In each worm gear of a robot's arm and flippers, a disc spring presses the wheel on to a cone, which slips under a blow. Design the nut that loads this spring and sets the slip torque. It runs on the axle's M28 × 1.5 thread and bears on the spring's inner edge, which starts at 28.5 mm diameter, with up to 11.4 kN. Between spring and bearing the tightest gears leave 5.0 mm along the axle, inside a 39 mm bore; the fitter reaches it from the bearing's side before the axle goes into its housing. It works in grease and must not creep. Five go into each robot, 200 a year.

Only 5.0 mm of length is free, so the height decides this nut. I make it 4.5 mm, which leaves 0.5 mm to the bearing and still holds three threads. At half the thread's cylinder, the shear is 11,400 / (π × 27 × 4.5 / 2) = 60 MPa. That is easy for 42CrMo4, from which I turn it.

The outside is 38 mm, for 0.5 mm of clearance all round in the 39 mm bore. The fitter comes from the bearing's side. Four half-round notches, 5.2 mm wide and 2 mm deep, are therefore cut into the rim on the face away from the spring, where a pin spanner reaches them. They stop short of the spring's face, which stays whole.

Thread lock keeps the setting; a second locking nut would not fit.

CAD program (CadQuery, mm):

```python
"""Clutch nut."""

import cadquery as cq

CLUTCH_THREAD = 28
CLUTCH_NUT_D = 38
CLUTCH_NUT_H = 4.5


def make_clutch_nut():
    """Lower than any stock nut. A pin spanner sets the clutch with it, and thread lock keeps it"""
    notches = cq.Workplane("XY").polarArray(CLUTCH_NUT_D / 2, 45, 360, 4).circle(5.2 / 2).extrude(2)
    return (
        cq.Workplane("XY")
        .circle(CLUTCH_NUT_D / 2)
        .circle(CLUTCH_THREAD / 2)
        .extrude(CLUTCH_NUT_H)
        .cut(notches)
    )


result = make_clutch_nut()
```
